- Left wing of a 960 mm survey aircraft without tail or fin. It plugs into the body.
- Datum: the nose; x left, y back, z up, in mm.
- Body's side: a shoulder from (92,102) to (76.8,125.5), then through (73.5,140), (71,180), (82,268).
- Carbon parts to be bonded in at z 3: rods of 4 mm along x at y 137 and 273, standing out of the root; a 7 x 390 tube swept back 45°, crossing them at (94,137) and (230,273), with 10 mm sleeves there. A foam strip of 154 x 13 x 3 closes the rear rod's groove from x 82.5 outward, its top at z -2.5.
- Two latch rings at (66,178) and (74.5,253), with tails 7.6 wide and 3 thick; a 5 x 2 magnet at (73.8,208); all centred at z 3.
- Control surface: hinge line from (70,310), z 8.2, swept back 28°; travel 25° each way. It hangs on a 0.075 mm film glued to the wing's rear wall. The servo's coupler, with a hub of 8 mm on the hinge line, reaches 2.5 mm outboard of that point beside the wing.
- Load: 8 N upward at (240,280).
- With its rods it must fit a 550 x 450 case.
- Grass landings. 1,500 a year, plus spares.

A wing that lands in grass and is sold as a spare should be cheap and tough, so it is one solid moulding of bead foam, and the carbon carries the bending.

The leading edge is swept 33°, and the tip turns up into a winglet that reaches 56 mm above the datum. With no fin on the aircraft, the winglets hold it straight.

Spar, front sleeve, magnet and latch tails all enter from the root. Their pockets run at the spar's 45°, so one slide in the mould forms them all. The rear rod and its sleeve lie in a groove that opens downward. The groove is 5 mm wide for the 4 mm rod. This play takes up the scatter in the foam's shrinkage, whose mean the mould is cut to allow for, and fills with glue while a jig holds the rods true.

Behind, the wing ends in a wall along the hinge line. It leans 20° forward toward the underside, which makes room for the control surface to swing down.

The model, in build123d:

```python
"""Left wing, built as the right one and mirrored.

The origin is the nose and z is up, but x runs to the right and y forward: the brief's x and y with their signs changed."""

import math
from bisect import bisect
from functools import cache
from build123d import *

SHOULDER, SEAM = (92, -102), 28  # tip of the shoulder; length of its joint with the wing
WAIST = [(73.5, -140), (71.5, -160), (71, -180), (72, -200), (75, -220), (79, -242), (82, -268), (79.5, -290)]
TAIL_Y = -357
TAIL_HALF = 24
SPLIT = 3  # height of the rods, the tube, the latch rings and the magnet
GAP = 0.3
AEROFOIL = [(0, 0, 0), (0.003, 0.08, -0.06), (0.0125, 0.165, -0.115), (0.05, 0.36, -0.2), (0.12, 0.55, -0.26), (0.2, 0.66, -0.29), (0.3, 0.7, -0.3),
            (0.45, 0.62, -0.28), (0.6, 0.46, -0.21), (0.725, 0.33, -0.13), (0.85, 0.26, -0.02), (1, 0.27, 0.15)]
WING = [(56, 0.2, 0, -66, -378, 26), (93, 0.4, 0, -103, -397, 25.4), (110, 0.5, 0, -122, -405, 25.1), (135, 0.6, 0, -143, -418, 24.7),
        (170, 0.8, 0, -167, -435, 24.2), (300, 1.5, 0, -251.5, -500, 22.1), (425, 2.1, 0, -333, -562, 20.2), (440, 2.2, 0, -343, -570, 20),
        (451, 2.8, 8, -352, -575, 19.5), (459, 6, 28, -362, -577, 17.5), (465, 13, 52, -376, -578, 14.5), (469.5, 24, 72, -398, -578, 12),
        (473.5, 39, 85, -427, -579, 10), (477.5, 56, 90, -460, -579, 9)]
SWEEP, HINGE_SWEEP, HINGE_CHORD, EDGE = 33, 28, 0.725, 3.1
HINGE_AT = (70, -310, 8.2)
TOOL_MARK_D = 22
TOOL_MARK_W = 1.2
WING_MARKS = [(218, -320), (430, -458)]
GROOVE_W = 2.5
GROOVE_Z = -0.6
GROOVE_FORE = 20
ELEVON_TIP = 444
SLIT = 2.5
CUFF_START = (3, -19)
ARM_U = 0.9
ARM_T = 1.6
STRIP_GAP = 1.2
MAGNET_D, MAGNET_H = 5, 2
STRUT_D = 4
FRONT_Y = -137
REAR_Y = -273
REAR_HALF = 81
SPAR, SPAR_X, SPAR_SWEEP, SPAR_START = (7, 390, 6), 94, 45, -14  # diameter, length, bore; it crosses the front strut's line at SPAR_X
JUNCTIONS = [(SPAR_X + (FRONT_Y - y) / math.tan(math.radians(SPAR_SWEEP)), y) for y in (FRONT_Y, REAR_Y)]
JOINER_D = 10
JOINER_END = 3
JOINER_SOCKET = (7, -18.5, -8)
JIG_PLAY = 0.5
STRUT_COVER = (154, 13, 3)
STRUT_COVER_AT = (82.5, REAR_Y, -2.5)
CLIPS = [(66, -178), (74.5, -253)]
CLIP_T = 3
CLIP_NECK = 7.6
CLIP_KINK = 7.5
CLIP_TAIL = 16
HALL_AT = (66, -208, 1.5)
WING_MAGNET_X = 73.8


def sin(degrees):
    return math.sin(math.radians(degrees))


def cos(degrees):
    return math.cos(math.radians(degrees))


def tan(degrees):
    return math.tan(math.radians(degrees))


HINGE = Plane(HINGE_AT, (cos(HINGE_SWEEP), -sin(HINGE_SWEEP), 0), (0, 0, 1))
SPAR_LINE = Plane((*JUNCTIONS[0], SPLIT), (cos(SPAR_SWEEP), -sin(SPAR_SWEEP), 0), (0, 0, 1))
LEADING_EDGE = Plane((WING[5][0], WING[5][3], 0), (cos(SWEEP), -sin(SWEEP), 0), (0, 0, 1))


def rounded(points, radius=0):
    with BuildSketch() as outline:
        Polygon(*points, align=None)
        if radius:
            fillet(outline.vertices(), radius)
    return outline.sketch


def panel(x0, x1, y0, y1, radius=0):
    return rounded([(x0, y0), (x1, y0), (x1, y1), (x0, y1)], radius)


def slab(outline, start, end, draft=0, on=Plane.XY):
    """An outline drawn out from one height to another, narrowing by the draft."""
    with BuildPart() as body:
        extrude(outline.moved(on.offset(start).location), amount=abs(end - start), dir=on.z_dir * math.copysign(1, end - start), taper=draft)
    return body.part


def rod(d, start, end):
    way = Vector(end) - Vector(start)
    return Solid.make_cylinder(d / 2, way.length, Plane(start, z_dir=way))


def on_hinge(u, v, z=0):
    return tuple(HINGE.from_local_coords((u, v, z)))


def on_seam(back):
    return SHOULDER[0] - back * sin(SWEEP), SHOULDER[1] - back * cos(SWEEP)


def faired(rows, count, step):
    """Rows at even steps, on curves that pass through the given ones and never overshoot them."""
    knots = [0]
    for a, b in zip(rows, rows[1:]):
        knots.append(knots[-1] + math.dist(step(a), step(b)))
    rates = [[(v - u) / (t - s) for u, v in zip(a, b)] for a, b, s, t in zip(rows, rows[1:], knots, knots[1:])]
    slopes = [rates[0], *([2 * p * q / (p + q) if p * q > 0 else 0 for p, q in zip(a, b)] for a, b in zip(rates, rates[1:])), rates[-1]]
    even = []
    for s in (knots[-1] * k / count for k in range(count + 1)):
        k = min(bisect(knots, s) - 1, len(rows) - 2)
        h = knots[k + 1] - knots[k]
        t = (s - knots[k]) / h
        even.append([(1 + 2 * t) * (1 - t) ** 2 * a + t * (1 - t) ** 2 * h * p + t * t * (3 - 2 * t) * b + t * t * (t - 1) * h * q
                     for a, b, p, q in zip(rows[k], rows[k + 1], slopes[k], slopes[k + 1])])
    return even


def thickened(sections, normals, film):
    """The sections of a skin with a film laid on it; each stays flat."""
    laid = []
    for k, (row, normal) in enumerate(zip(sections, normals)):
        along = [(b - a).normalized() for a, b in zip(sections[max(k - 1, 0)], sections[min(k + 1, len(sections) - 1)])]
        outward = [(row[min(j + 1, len(row) - 1)] - row[max(j - 1, 0)]).cross(along[j]).normalized() for j in range(len(row))]
        shift = sum(n.dot(normal) for n in outward) / len(row)
        laid.append([p + (n + a * ((shift - n.dot(normal)) / a.dot(normal))) * film for p, n, a in zip(row, outward, along)])
    return laid


def aerofoil(x, z, roll, front, rear, thick):
    """A wing section from the trailing edge, under the wing and back over it. The winglet's trailing edge is blunter, and toes in."""
    up = Vector(-sin(roll), 0, cos(roll))
    hinge = HINGE_AT[1] - (x - HINGE_AT[0]) * tan(HINGE_SWEEP)
    hinge += (front + HINGE_CHORD * (rear - front) - hinge) * min(roll / 50, 1)
    blunt, toe = (EDGE + 1.4 * sin(roll) - 0.12 * thick) / 2, (z - SPLIT) * sin(roll) / 16
    y = lambda s: front + (hinge - front) * s / HINGE_CHORD if s < HINGE_CHORD else hinge + (rear - hinge) * (s - HINGE_CHORD) / (1 - HINGE_CHORD)
    place = lambda s, height: Vector(x, y(s), z) + up * (height + toe * s * s)
    return [place(s, low * thick - blunt * s ** 6) for s, _, low in AEROFOIL[:0:-1]] + [place(s, high * thick + blunt * s ** 6) for s, high, _ in AEROFOIL]


@cache
def wing_skin(film=0, chord=1):
    """The right wing's skin, or the share of it that lies nearest the leading edge."""
    rows = faired(WING, 40, lambda row: (row[0], row[1], row[3] / 2))
    sections = thickened([aerofoil(*row) for row in rows], [Vector(cos(row[2]), 0, sin(row[2])) for row in rows], film)
    marks = [-math.sqrt(row[0]) for row in AEROFOIL[:0:-1]] + [math.sqrt(row[0]) for row in AEROFOIL]
    curves = [Edge.make_spline(row, parameters=marks) for row in sections]
    if chord < 1:
        curves = [Edge.make_spline([Vector(curve.geom_adaptor().Value(math.sqrt(chord) * k / 8)) for k in range(-8, 9)], parameters=list(range(17))) for curve in curves]
    return Solid.make_loft([Wire([curve, Edge.make_line(curve @ 1, curve @ 0)]) for curve in curves])


@cache
def body_plan():
    """The body seen from above: shoulder joint, waist, the flat for the coupler, and the tail."""
    with BuildSketch() as plan:
        with BuildLine():
            Polyline((0, 10), (on_seam(-12)[0], 10), on_seam(-12), on_seam(SEAM))
            Spline(on_seam(SEAM), *WAIST, on_hinge(0, 6)[:2])
            Polyline(on_hinge(0, 6)[:2], on_hinge(0, CUFF_START[1])[:2], (TAIL_HALF, TAIL_Y), (0, TAIL_Y))
            mirror(about=Plane.YZ)
        make_face()
    return slab(plan.sketch, -40, 60)


def on_skin(skin, x, y, side):
    """The plane that touches a skin from above (1) or below (-1)."""
    point, normal = max(skin.find_intersection_points(Axis((x, y, 0), (0, 0, 1))), key=lambda hit: side * hit[0].Z)
    return Plane(point, z_dir=normal * math.copysign(1, side * normal.Z))


def tool_mark(skin, x, y, side, d=TOOL_MARK_D):
    """The ring that a fill gun of the foam tool leaves."""
    with BuildSketch() as ring:
        Circle(d / 2)
        Circle(d / 2 - TOOL_MARK_W, mode=Mode.SUBTRACT)
    return slab(ring.sketch, -0.7, 2, on=on_skin(skin, x, y, side))


def along_hinge(section, start, end):
    """A section of (v, z) drawn along the hinge line, in the hinge's frame."""
    return slab(rounded(section), start, end, on=Plane.YZ)


def groove_front(z):
    return GROOVE_W / 2 - (z - GROOVE_Z) * tan(GROOVE_FORE)


def behind(wall, start, end):
    """All that lies behind a wall of the groove."""
    return along_hinge([(wall(6), 6), (-120, 6), (-120, -16), (wall(-16), -16)], start, end)


@cache
def elevon_room():
    """What the elevon takes out of the wing, with the slit at its outer end."""
    with BuildPart() as room:
        add(behind(groove_front, -40, 520).moved(HINGE.location))
        x = ELEVON_TIP + SLIT
        add(slab(rounded([(x - 0.6, 16), (x + 3, -10), (560, -10), (560, 16)]), 300, 700, on=Plane.XZ), mode=Mode.SUBTRACT)
    return room.part


def toward_root(x, y, reach=45):
    return x - reach * cos(SPAR_SWEEP), y + reach * sin(SPAR_SWEEP)


@cache
def root_pockets():
    """For spar, front joiner, magnet and clips. One slide draws them all, along the spar"""
    (x, y), side = JUNCTIONS[0], JOINER_SOCKET[0] / 2
    with BuildPart() as spar:
        add(rod(SPAR[0] + 0.1, *[SPAR_LINE.from_local_coords((s, 0, 0)) for s in (0, SPAR_START + SPAR[1] + 2)]))
        add(rod(JOINER_D + 0.1, *[SPAR_LINE.from_local_coords((s, 0, 0)) for s in (-60, JOINER_END + JIG_PLAY)]))
        rear = y - side - JIG_PLAY
        add(slab(rounded([(x, y), (x - 2, rear), (x - 36, rear), toward_root(x, y, 51)]), SPLIT - side - 0.1, SPLIT + side + 0.1))
    x, y, r = WING_MAGNET_X + MAGNET_H, HALL_AT[1], MAGNET_D / 2 + 0.05
    magnet = slab(rounded([(x, y + r), (x, y - r), (x - MAGNET_H, y - r), toward_root(x - MAGNET_H, y - r, 20), toward_root(x, y + r, 23)]), SPLIT - r, SPLIT + r)
    clips = [slab(clip_tail(JIG_PLAY, 30).moved(Pos(at)), SPLIT - CLIP_T / 2 - 0.05, SPLIT + CLIP_T / 2 + 0.05) for at in CLIPS]
    return [spar.part, magnet, *clips]


def strut_groove():
    """For the rear strut, its joiner and their cover."""
    x, y, floor = STRUT_COVER_AT
    root, end, half = REAR_HALF - 5, x + STRUT_COVER[0] + 0.2, STRUT_COVER[1] / 2 + 0.2
    with BuildPart() as groove:
        add(slab(panel(root, end, y - half, y + half), -12, floor))
        add(slab(panel(JUNCTIONS[1][0] + JOINER_SOCKET[1] - 2, end, y - half, y + half), -12, SPLIT + JOINER_D / 2 + 0.1))
        add(slab(panel(root, end, y - STRUT_D / 2 - JIG_PLAY, y + STRUT_D / 2 + JIG_PLAY), -12, SPLIT + STRUT_D / 2 + 0.05))
    return groove.part


@cache
def make_right_wing():
    seam = Plane((*SHOULDER, 0), LEADING_EDGE.x_dir, (0, 0, 1))
    with BuildPart() as wing:
        add(wing_skin())
        add(body_plan().moved(Pos(GAP, 0, 0)), mode=Mode.SUBTRACT)
        add(slab(panel(-40, STRIP_GAP, -SEAM - 8, 50), -20, 30, on=seam), mode=Mode.SUBTRACT)
        add(elevon_room(), mode=Mode.SUBTRACT)
        add(slab(panel(-10, ARM_U + ARM_T + 1, -10, 6.5), -20, 10, on=HINGE), mode=Mode.SUBTRACT)  # notch for the coupler
        add(strut_groove(), mode=Mode.SUBTRACT)
        for pocket in root_pockets():
            add(pocket, mode=Mode.SUBTRACT)
        for x, y in WING_MARKS:
            add(tool_mark(wing_skin(), x, y, -1), mode=Mode.SUBTRACT)
    return wing.part


def clip_tail(play=0, more=0):
    """It runs the way of the spar."""
    with BuildSketch() as tail:
        with Locations(Pos(CLIP_KINK, 0) * Rot(0, 0, -SPAR_SWEEP) * Pos((CLIP_TAIL - more) / 2, 0)):
            SlotCenterToCenter(CLIP_TAIL + more, CLIP_NECK + 2 * play)
    return tail.sketch


piece = make_right_wing()
about = Plane.YZ

with BuildPart() as other_hand:
    add(piece.mirror(about))

result = other_hand.part
```
